Staff reach a shopping robot's charging socket and key switches through an opening in its nose. This cover closes the opening and comes off by hand, without tools.

Datum: x from the cart's rear, y from the centreline, z from the floor.
- Opening: 180 wide, z about 105 to 170.
- Skirt round it: on the centreline its outer face is at x 1,112 at z 105, 1,138 at z 145 and 1,157 at z 185; it sweeps back to both sides. Surface supplied.
- Two magnets, 10 x 3, stand in the opening in holders bonded to the skirt, facing forward at x 1,120, y ±78, z 146. Matching magnets are available.
- The skirt is a bumper and moves a few millimetres; the cover must go with it.
- Nothing may stand more than 8 proud of the skirt.
- White, like the skirt. 10 a year.

A cover that lies on the outside of the skirt needs no rebate in it. This one is 205 x 95 with 18 mm corners, so it laps the opening by 12 mm at each side. It touches only its magnets, which hang on the skirt, and so it follows every movement of the bumper.

The nose is curved both ways. Printing in PA12, painted white, copies that surface without a mould, which ten a year wouldn't repay. The shell is about 3 mm thick and stands 0.5 mm off the skirt, so paint or a slight warp doesn't keep the magnets apart.

Behind it, two posts of 15 mm diameter reach back to x 1,120. Each holds a magnet, glued into a pocket 10.1 wide and 3 deep, facing its partner almost without a gap.

A shallow groove runs inside the rim, with a crease across the face and two short nicks.

The part in CadQuery (millimetres):

```python
"""Hatch."""

import math
import cadquery as cq

SIDES = (1, -1)  # left, right
CLEARANCE = 25
BOW = 11  # every nose is bowed by this angle to each side
HULL = [  # z, tail, nose, half width, tail corner, nose corner, bow of the tail, which is its draft
    (21, 329, 925, 110, 22, 40, 14), (CLEARANCE, 299, 961, 160, 30, 62, 14), (29, 267, 991, 215, 42, 95, 12), (36, 227, 1016, 252, 52, 125, 8),
    (53, 173, 1053, 285, 58, 152, 4.5), (75, 137, 1083, 302, 54, 172, 3), (105, 125, 1112, 317, 42, 186, 3), (145, 141, 1138, 330, 34, 197, 4),
    (185, 156, 1157, 337, 32, 203, 4), (222, 173, 1170, 340, 32, 205, 4), (255, 189, 1163, 340, 32, 205, 4), (288, 205, 1163, 340, 32, 205, 4),
    (303, 214, 1159, 336, 32, 201, 4), (312, 224, 1150, 327, 30, 192, 4), (326, 242, 1134, 311, 26, 176, 4)]
HATCH_W, HATCH_Z0, HATCH_Z1, HATCH_CREASE_Z = 205, 95, 190, 122
HATCH_NICKS, HATCH_NICK_Y = (115, 175), (2, 18)
HATCH_MAGNET, MAGNET_X = (78, 146), 1120


def tan(degrees):
    return math.tan(math.radians(degrees))


def outline(points):
    """A polygon; a point's third number rounds that corner."""
    face = cq.Face.makeFromWires(cq.Wire.makePolygon([cq.Vector(x, y, 0) for x, y, r in points], close=True))
    for x, y, r in points:
        corner = cq.selectors.NearestToPointSelector((x, y, 0)).filter(face.Vertices())
        face = face.fillet2D(r, corner)
    return face.outerWire()


def both_sides(half):
    """An outline from its left half."""
    return half + [(x, -y, r) for x, y, r in half[::-1] if y]


def plan(tail, nose, half, tail_r, nose_r, tail_bow):
    """The cart's plan shape: straight sides, round corners and a bowed nose."""
    bow_r = 0.88 * (half / math.cos(math.radians(BOW)) - nose_r * tan(45 - BOW / 2)) / tan(BOW)
    tip = nose + bow_r * (1 / math.cos(math.radians(BOW)) - 1)
    return both_sides([(tip, 0, bow_r), (tip - half * tan(BOW), half, nose_r), (tail, half, tail_r), (tail - half * tan(tail_bow), 0, half)])


def even(rows, count):
    """Rows at even steps, on curves that pass through the given ones and never overshoot them."""
    steps = [math.hypot(b[0] - a[0], max(abs(v - u) for u, v in zip(a[1:4], b[1:4]))) for a, b in zip(rows, rows[1:])]
    rates = [[(v - u) / h for u, v in zip(a, b)] for a, b, h in zip(rows, rows[1:], steps)]
    slopes = [rates[0], *([2 * p * q / (p + q) if p * q > 0 else 0 for p, q in zip(a, b)] for a, b in zip(rates, rates[1:])), rates[-1]]
    out = []
    for i in range(count):
        s, k = i * sum(steps) / (count - 1), 0
        while k < len(steps) - 1 and s > steps[k]:
            s, k = s - steps[k], k + 1
        t, h = s / steps[k], steps[k]
        out.append([(1 + 2 * t) * (1 - t) ** 2 * a + t * (1 - t) ** 2 * h * p + t * t * (3 - 2 * t) * b + t * t * (t - 1) * h * q
                    for a, b, p, q in zip(rows[k], rows[k + 1], slopes[k], slopes[k + 1])])
    return out


hull = cq.Solid.makeLoft([outline(plan(*row)).moved(cq.Location((0, 0, z))) for z, *row in even(HULL, 29)])


def proud(d):
    return cq.Workplane(obj=hull.moved(cq.Location((d * math.cos(math.radians(30)), 0, -d / 2))))


def slab(y0, y1, z0, z1):
    return cq.Workplane("YZ", origin=(1060, (y0 + y1) / 2, (z0 + z1) / 2)).rect(y1 - y0, z1 - z0).extrude(140)


def hatch(grow=0):
    return (
        slab(-HATCH_W / 2 - grow, HATCH_W / 2 + grow, HATCH_Z0 - grow, HATCH_Z1 + grow)
        .edges("|X").fillet(18 + grow)
    )


def rods(d, length):
    return (
        cq.Workplane("YZ", origin=(MAGNET_X + 0.1, 0, 0))
        .pushPoints([(side * HATCH_MAGNET[0], HATCH_MAGNET[1]) for side in SIDES])
        .circle(d / 2).extrude(length)
    )


# the seam inside its rim, the crease across it and two nicks
grooves = hatch(-4).cut(hatch(-5.5))
grooves = grooves.union(slab(5 - HATCH_W / 2, HATCH_W / 2 - 5, HATCH_CREASE_Z, HATCH_CREASE_Z + 1.5))
for z in HATCH_NICKS:
    grooves = grooves.union(slab(*HATCH_NICK_Y, z - 1, z + 1))
grooves = grooves.cut(proud(2.8))

# posts for the magnets
posts = rods(15, 50).intersect(proud(2))

result = (
    hatch()
    .intersect(proud(3.6))
    .cut(proud(0.5))
    .cut(grooves)
    .union(posts)
    .cut(rods(10.1, 3))
)
```
